This part carries everything on a 30 g quadcopter that flies both ways up. Datum: ground z = 0 at the centre, nose toward −y; mm.

- Motors: cans 6 × 16, axes 55 out on the diagonals, z 11 to 27, shafts up. Two 0.5 leads leave each rear cap 1.3 off axis for the hub.
- Blades: 48.4 circles, z 28.6 to 31.8. Keep walls off them.
- Board: 0.8 thick, underside z 30.4; screw holes (8.5, −8.5), (−8.5, 8.5); locating holes 1.5 at (−8.5, −8.5), 2.0 at (8.5, 8.5).
- Battery cradle: top z 25.4, where a foam pad also sticks, walls to x ±11.7, 3.0 bosses at (±12.3, −2.5), belly z 16.1.
- Screws: 1.4 × 4.5, from above.
- Canopy: 2.0 holes at y 1.7, z 27.6, inner faces x ±14.05; arm openings 5.8 wide, up to z 28.8.

It must survive 1.5 m drops. We need 50,000 a year.

At 50,000 a year, and with drops to survive, I mould it in one piece from tough PA6, shaped for a straight pull.

The arms are channels open downward, so the leads run inside. The top is 1.15 mm thick; the 0.85 mm walls grow to 1.4 mm near the hub, where a load on the foot bends the arm most. One newton on the foot gives about 6 MPa there.

Each can presses into a 5.92 mm collar, between two ledges and two hooks. These sit a quarter turn apart, so straight cores form both. The ledges bear on the can from 2.4 mm off the axis and leave the leads free.

Outside each rotor a post rises about 4 mm beyond the blade tips and carries a short bar against walls. It bends in a knock.

Flat webs between the arms seat the cradle, and rails lap its walls with 0.2 mm to spare. Pegs of 1.8 mm enter the canopy's holes. Board pins of 1.2 and 1.7 mm stop the board going on back to front.

CAD program (build123d, mm):

```python
"""Frame."""

import math
from functools import cache
from build123d import *

BASE = (Align.CENTER, Align.CENTER, Align.MIN)
HANG = (Align.CENTER, Align.CENTER, Align.MAX)
MOTOR_R = 55
CAN_D = 6
CAN_L = 16
CAN_TOP = 27
SEAT_Z = CAN_TOP - CAN_L
WALL, WEB, EDGE_ROUND = 0.85, 1.15, 0.35  # web
ARM_WIDTH, ARM_TAPER, DRAFT = 6.9, 0.048, 0.75  # width at the centre and the floor, its loss per mm outward, degrees
ROOT_WALL, ROOT_WALL_ENDS = 1.4, (24, 40)  # the walls thicken toward the hub, where the arm bends hardest
HUB_TOP, HUB_LOW = 29.8, 25.4  # the arms cross over the cell
INNER_TOP, TOP_BLEND = [(0, HUB_TOP), (14.2, HUB_TOP), (36, 25.1), (48.5, 21.7), (51.8, 21.7)], 12
INNER_LOW, LOW_BLEND = [(51.8, 12), (44, 18.3), (29.3, 22.4), (27.6, 21.9), (19.2, 23.6), (15.3, HUB_LOW), (0, HUB_LOW)], 2.8
GUARD_TOP, GUARD_T = 36.3, 1.1  # lower than the canopy: upside down the craft rests on its roof and two bars, with the rotors free
GUARD_LOW = GUARD_TOP - GUARD_T
OUTER_TOP = [(58.2, 17.8), (75, 10.2)]
POST_IN = [(80.1, 12.1), (82.4, 21), (83.6, 34.8)]  # the post flexes in a knock, and takes a set from about 5 N at the bar
POST_OUT = [(85.1, 34.5), (84.4, 24), (83.3, 15), (81.4, 9.5), (78.7, 5.2)]
FOOT = [(78, 0.9), (77, 0), (76, 0.9)]
OUTER_LOW = [(74.6, 4.6), (73, 6.6), (69.7, 8.9), (63.5, 11.4)]
FOOT_ROOF = [(82, 9.3), (78, 8.8), (75, 9.2)]  # the channel runs out between the foot's two prongs
GUARD_R, GUARD_ENDS, GUARD_W, GUARD_TIP_W = 32.5, (-9.5, 28), 2.6, 1.6  # about the motor's axis
GRIP_AT, GRIP_SPAN, GRIP_LOW, GRIP_TOP = 28.4, 4.1, 23, 26.2  # two ribs in the channel
GRIP_MOUTH, GRIP_LEAN = 1.4, 7  # the slot between them narrows upward and wedges both leads
HOLDER_D, HOLDER_LOW, HOLDER_DRAFT = 8.2, 9.3, 0.6
COLLAR_LOW, COLLAR_TOP, COLLAR_BORE, LEAD_IN = 22.2, 25.7, 5.92, 0.3
STRUT_W, WINDOW_W, WINDOW_DRAFT = 2.45, 7, 3  # the windows widen downward, so that the mould can shut off on their edges
LEDGE_GAP, BRIDGE_LOW, BRIDGE_TOP, HEEL_ROUND = 4, 9.6, 10.3, 0.8  # the ledges bear on the can's rim, so the leads lie free however it is turned
HOOK_W, HOOK_TOP, HOOK_BARB, HOOK_PLAY, HOOK_ROOT = 2.8, 28.2, 0.3, 0.2, 0.5
DECK_T, DECK_ROOT, DECK_END = 1, 3.7, 8.5  # flat webs between the arms make the ceiling of the cell's bay
RAIL_X, RAIL_T, RAIL_LOW, RAIL_HALF = 11.9, 1, 24.2, 7.5  # two rails lap the battery cradle's walls and stop it sideways
PEG_Y, PEG_Z, PEG_D, PEG_TIP = 1.7, 27.6, 1.8, 15.2
PEG_COLLAR_D, PEG_SHOULDER, PEG_POST_TOP = 2.6, 13.9, 29.1
BOSS_AT, BOSS_D, BOSS_SPAN, PILOT_D, PILOT_SPARE, PIN_H = 8.5, 3, 4, 1.1, 0.5, 1.3
SPRUE_HOLE, CHANNEL_FROM = 3.6, 3.3
BOARD_Z = 30.4
BOARD_T = 0.8
BOARD_SCREWS = [(BOSS_AT, -BOSS_AT), (-BOSS_AT, BOSS_AT)]
BOARD_PINS = [(-BOSS_AT, -BOSS_AT, 1.2), (BOSS_AT, BOSS_AT, 1.7)]  # two sizes, so that the board fits one way
SCREW_L = 4.5
SCREW_HOLE = 1.8
COVER_SCREWS = [(side * 12.3, -2.5) for side in (1, -1)]
COVER_PLAY = 0.15


def slope(degrees):
    return math.tan(math.radians(degrees))


def lowered(points, by):
    return [(u, z - by) for u, z in points]


def four(shape):
    """A shape of the arm along +x, on all four arms, mirrored about both centre lines."""
    left = Rot(0, 0, 45) * shape
    right = left.mirror(Plane.YZ)
    return [left, right, Rot(0, 0, 180) * left, Rot(0, 0, 180) * right]


def pilot_hole(clamped):
    """The blind hole under z = 0 for a screw that clamps so thick a piece."""
    with BuildPart() as hole:
        Cylinder(PILOT_D / 2, SCREW_L - clamped + PILOT_SPARE, align=HANG)
        Cone(PILOT_D / 2, PILOT_D / 2 + LEAD_IN, LEAD_IN, align=HANG)
    return hole.part


def arm_wedge(inset=0.0, top=GUARD_TOP, root_extra=0.0):
    """The room between an arm's two flanks, which taper outward and lean in for draft; root_extra: a further inset near the hub."""
    stations = [(0, root_extra), *(zip(ROOT_WALL_ENDS, (root_extra, 0)) if root_extra else ()), (MOTOR_R + GUARD_R, 0)]
    with BuildPart() as wedge:
        for z in (-2, top + 1):
            flank = [(u, ARM_WIDTH / 2 - inset - extra - z * slope(DRAFT) - u * ARM_TAPER / 2) for u, extra in stations]
            with BuildSketch(Plane.XY.offset(z)):
                Polygon(*[(u, -v) for u, v in flank], *flank[::-1], align=None)
        loft(ruled=True)
    return wedge.part


def arm_channel(into=0.0):
    """The channel under an arm, on each side of the motor; into: how far it reaches into its walls."""
    inner, outer = MOTOR_R - HOLDER_D / 2 + into, MOTOR_R + HOLDER_D / 2 - into
    with BuildPart() as channel:
        with BuildSketch(Plane.XZ):
            roof = [(inner - 0.2, INNER_TOP[-1][1]), *INNER_TOP[-2:0:-1], (CHANNEL_FROM + 0.1 - into, HUB_TOP)]
            Polygon((CHANNEL_FROM - 0.3 - into, -1), (inner + 0.1, -1), *lowered(roof, WEB - into), align=None)
            Polygon((outer - 0.1, -1), (FOOT_ROOF[0][0] + 1, -1), *lowered(FOOT_ROOF, -into), (outer + 0.2, OUTER_TOP[0][1] - 0.6 - WEB + into), align=None)
        extrude(amount=ARM_WIDTH, both=True)
        add(arm_wedge(WALL - into, HUB_TOP, ROOT_WALL - WALL), mode=Mode.INTERSECT)
        if not into:
            roofs = channel.faces().filter_by(lambda face: face.normal_at().Z > 0.5)
            fillet([edge for face in roofs for edge in face.edges() if abs(edge.center().Y) > 0.3], EDGE_ROUND)
    return channel.part


def holder_cone(inset=0.0):
    foot, high = HOLDER_D / 2 - inset, HOOK_TOP - HOLDER_LOW
    with BuildPart() as cone:
        with Locations((MOTOR_R, 0, HOLDER_LOW)):
            Cone(foot, foot - high * slope(HOLDER_DRAFT), high, align=BASE)
    return cone.part


def holder_windows(top=COLLAR_LOW):
    """The two open sides of a motor holder."""
    low = HOLDER_LOW - 1
    with BuildPart() as windows:
        with BuildSketch(Plane.YZ.offset(MOTOR_R)):
            Polygon((STRUT_W / 2, low), (HOLDER_D, low), (HOLDER_D, top), (STRUT_W / 2 + (top - low) * slope(WINDOW_DRAFT), top), align=None)
            mirror(about=Plane.YZ)
        extrude(amount=HOLDER_D, both=True)
    return windows.part


def window_room():
    """The windows where they meet the ends of the arm's walls, drafted all round."""
    high = COLLAR_LOW - HOLDER_LOW
    with BuildPart() as room:
        with BuildSketch(Plane.XZ):
            with Locations((MOTOR_R, HOLDER_LOW)):
                Trapezoid(WINDOW_W + 2 * high * slope(WINDOW_DRAFT), high, 90 - WINDOW_DRAFT, align=(Align.CENTER, Align.MIN))
        extrude(amount=HOLDER_D / 2, both=True)
        add(holder_windows(), mode=Mode.INTERSECT)
    return room.part


def holder():
    """A collar on two struts, with two ledges under the can and two hooks over it."""
    bore, barb, catch = COLLAR_BORE / 2, CAN_D / 2 - HOOK_BARB, CAN_TOP + HOOK_PLAY
    with BuildPart() as body:
        add(holder_cone())
        fillet(body.edges().sort_by(Axis.Z)[0], HEEL_ROUND)
        add(holder_windows(), mode=Mode.SUBTRACT)
        with BuildSketch(Plane.XZ):
            with Locations((MOTOR_R, 0)):
                Polygon((0, SEAT_Z), (bore, SEAT_Z), (bore, catch), (barb, catch), (barb, catch + 0.3),
                        (bore + 0.1, HOOK_TOP), (0, HOOK_TOP), align=None)
        revolve(axis=Axis((MOTOR_R, 0, 0), (0, 0, 1)), mode=Mode.SUBTRACT)
        with BuildSketch(Plane.XZ) as gaps:
            with Locations((MOTOR_R, 0)):
                with Locations((0, BRIDGE_TOP)):
                    Trapezoid(LEDGE_GAP + 0.8, SEAT_Z - BRIDGE_TOP, 60, rotation=180, align=(Align.CENTER, Align.MAX))
                with Locations((0, HOLDER_LOW)):
                    Trapezoid(LEDGE_GAP + 0.6, BRIDGE_LOW - HOLDER_LOW, 30, align=(Align.CENTER, Align.MIN))
                for side in (-1, 1):
                    Polygon((side * HOOK_W / 2, COLLAR_TOP), (side * HOLDER_D, COLLAR_TOP), (side * HOLDER_D, HOOK_TOP),
                            (side * (HOOK_W / 2 - 0.2), HOOK_TOP), align=None)
            fillet([corner for corner in gaps.vertices() if abs(corner.Y - COLLAR_TOP) < 0.01 and abs(corner.X - MOTOR_R) < HOOK_W], HOOK_ROOT)
        extrude(amount=HOLDER_D, both=True, mode=Mode.SUBTRACT)
        with BuildPart(mode=Mode.SUBTRACT):  # the struts stand clear with draft; the collar's two sides grip
            with Locations((MOTOR_R, 0, SEAT_Z)):
                Cone(CAN_D / 2, CAN_D / 2 + (COLLAR_TOP - SEAT_Z) * slope(HOLDER_DRAFT), COLLAR_TOP - SEAT_Z, align=BASE)
            add(holder_windows(COLLAR_TOP), mode=Mode.SUBTRACT)
        with BuildPart(mode=Mode.SUBTRACT):
            with Locations((MOTOR_R, 0, COLLAR_TOP)):
                Cone(bore, bore + LEAD_IN, LEAD_IN, align=HANG)
                Box(HOOK_W + 2 * HOOK_ROOT, 2 * HOLDER_D, 2, mode=Mode.SUBTRACT)
    return body.part


def guard_bar():
    """A flat arc about the motor, with its longer end toward +y."""
    def spot(angle, out):
        return MOTOR_R + (GUARD_R + out) * math.cos(math.radians(angle)), (GUARD_R + out) * math.sin(math.radians(angle))

    first, last = GUARD_ENDS
    short, long, middle = GUARD_W / 2 - 0.2, GUARD_TIP_W / 2, GUARD_W / 2
    with BuildPart() as bar:
        with BuildSketch(Plane.XY.offset(GUARD_LOW)):
            with BuildLine():
                outer = ThreePointArc(spot(first, short), spot(4, middle), spot(last, long))
                inner = ThreePointArc(spot(last, -long), spot(4, -middle), spot(first, -short))
                ThreePointArc(outer @ 1, spot(last + 1.3, 0), inner @ 0)
                ThreePointArc(inner @ 1, spot(first - 1.3, 0), outer @ 0)
            make_face()
        extrude(amount=GUARD_T)
        fillet(bar.faces().sort_by(Axis.Z)[-1].edges(), EDGE_ROUND + 0.1)
    return bar.part


def leg_underside():
    """From the guard's neck down the post, round the foot and back to the motor."""
    with BuildLine() as line:
        RadiusArc((POST_OUT[0][0] + 0.7, GUARD_LOW), POST_OUT[0], -0.75)
        Spline(*POST_OUT)
        Line(POST_OUT[-1], FOOT[0])
        ThreePointArc(*FOOT)
        Line(FOOT[-1], OUTER_LOW[0])
        Spline(*OUTER_LOW)
        Line(OUTER_LOW[-1], (OUTER_TOP[0][0], OUTER_LOW[-1][1]))
    return line.wire()


@cache
def arm():
    """One arm along +x, from the centre to its guard."""
    neck_end, underside = MOTOR_R + GUARD_R - 0.5, leg_underside()
    with BuildPart() as body:
        with BuildSketch(Plane.XZ):
            with BuildLine():
                FilletPolyline(*INNER_TOP, radius=TOP_BLEND)
                Line(INNER_TOP[-1], INNER_LOW[0])
                FilletPolyline(*INNER_LOW, radius=LOW_BLEND)
                Line(INNER_LOW[-1], INNER_TOP[0])
            make_face()
            with BuildLine():
                run = Polyline(underside @ 1, *OUTER_TOP)
                for point in (*POST_IN, (POST_IN[-1][0] + 1.6, GUARD_TOP)):
                    run = TangentArc(run @ 1, point, tangent=run % 1)
                Polyline(run @ 1, (neck_end, GUARD_TOP), (neck_end, GUARD_LOW), underside @ 0)
                add(underside)
            make_face()
        extrude(amount=ARM_WIDTH, both=True)
        add(arm_wedge(), mode=Mode.INTERSECT)
        backs = body.faces().filter_by(lambda face: face.normal_at().Z > 0.02 and abs(face.normal_at().Y) < 0.01)
        fillet([edge for face in backs for edge in face.edges() if abs(edge.center().Y) > 0.5], EDGE_ROUND)
        add(arm_channel(), mode=Mode.SUBTRACT)
        add(window_room(), mode=Mode.SUBTRACT)
        add(holder_cone(), mode=Mode.SUBTRACT)
        add(holder())
        add(guard_bar())
        with BuildSketch(Plane.YZ.offset(GRIP_AT)):
            with Locations((0, GRIP_LOW)):
                Rectangle(GRIP_SPAN, GRIP_TOP - GRIP_LOW, align=(Align.CENTER, Align.MIN))
                Trapezoid(GRIP_MOUTH, GRIP_TOP - GRIP_LOW, 90 - GRIP_LEAN, align=(Align.CENTER, Align.MIN), mode=Mode.SUBTRACT)
        extrude(amount=WALL / 2, both=True)
    return body.part


def deck(end):
    """A flat web between two arms, out to x = end."""
    with BuildPart() as web:
        with BuildSketch(Plane.XY.offset(HUB_LOW)):
            Polygon((DECK_ROOT, 0), (end, DECK_ROOT - end), (end, end - DECK_ROOT), align=None)
        extrude(amount=DECK_T)
    return web.part


def hub_side():
    """The left side of the hub: the deck that the battery cradle is screwed to, the rail that laps it, and the canopy's peg."""
    edge, top = RAIL_X + RAIL_T, HUB_LOW + DECK_T
    with BuildPart() as side:
        add(deck(edge))
        with BuildSketch(Plane.XZ):
            Polygon((RAIL_X + LEAD_IN, RAIL_LOW), (edge, RAIL_LOW), (edge, HUB_LOW), (RAIL_X, HUB_LOW), (RAIL_X, RAIL_LOW + LEAD_IN), align=None)
        extrude(amount=RAIL_HALF, both=True)
        with Locations((*COVER_SCREWS[0], HUB_LOW)):  # the cradle's boss nests in a gap of the rail, under an ear of the deck
            Cylinder(BOSS_D / 2 + COVER_PLAY, HUB_LOW - RAIL_LOW, align=HANG, mode=Mode.SUBTRACT)
            Cylinder(BOSS_D / 2, DECK_T, align=BASE)
            Hole(SCREW_HOLE / 2)
        with BuildSketch(Plane.XY.offset(top)):
            with Locations((RAIL_X + RAIL_T / 2, PEG_Y)):
                Rectangle(RAIL_T, PEG_COLLAR_D + 0.2)
        extrude(amount=PEG_POST_TOP - top)
        with BuildSketch(Plane.YZ.offset(RAIL_X + RAIL_T)):
            with Locations((PEG_Y, PEG_Z)):
                Circle(PEG_COLLAR_D / 2)
        extrude(amount=PEG_SHOULDER - RAIL_X - RAIL_T)
        with BuildSketch(Plane.YZ.offset(PEG_SHOULDER)):
            with Locations((PEG_Y, PEG_Z)):
                Circle(PEG_D / 2)
        extrude(amount=PEG_TIP - PEG_SHOULDER)
        fillet(side.faces().sort_by(Axis.X)[-1].edges(), 0.6)
    return side.part


@cache
def moulded_frame():
    side, pilot = hub_side(), pilot_hole(BOARD_T)
    with BuildPart() as frame:
        add(four(arm()))
        add([side, side.mirror(Plane.YZ)])
        with PolarLocations(0, 2, 90):
            add(deck(DECK_END))
        with Locations((0, 0, HUB_TOP - WEB)):
            Cylinder(SPRUE_HOLE / 2, HUB_TOP - HUB_LOW, align=HANG, mode=Mode.SUBTRACT)
        with BuildSketch(Plane.XY.offset(HUB_LOW)):
            with Locations(*BOARD_SCREWS):
                Rectangle(BOSS_SPAN, BOSS_D, rotation=45)
        extrude(amount=HUB_TOP - WEB / 2 - HUB_LOW)
        with GridLocations(2 * BOSS_AT, 2 * BOSS_AT, 2, 2):
            with Locations((0, 0, BOARD_Z)):
                Cylinder(BOSS_D / 2, BOARD_Z - HUB_TOP + WEB / 2, align=HANG)
        for x, y, d in BOARD_PINS:
            with Locations((x, y, BOARD_Z)):
                Cylinder(d / 2, PIN_H, align=BASE)
        chamfer(frame.edges().filter_by(lambda edge: abs(edge.center().Z - BOARD_Z - PIN_H) < 0.01 and edge.center().length < MOTOR_R), LEAD_IN)
        with Locations(*[(x, y, BOARD_Z) for x, y in BOARD_SCREWS]):
            add(pilot, mode=Mode.SUBTRACT)
    return frame.part


with BuildPart() as frame:
    add(moulded_frame())
    Hole(SPRUE_HOLE / 2)

result = frame.part
```
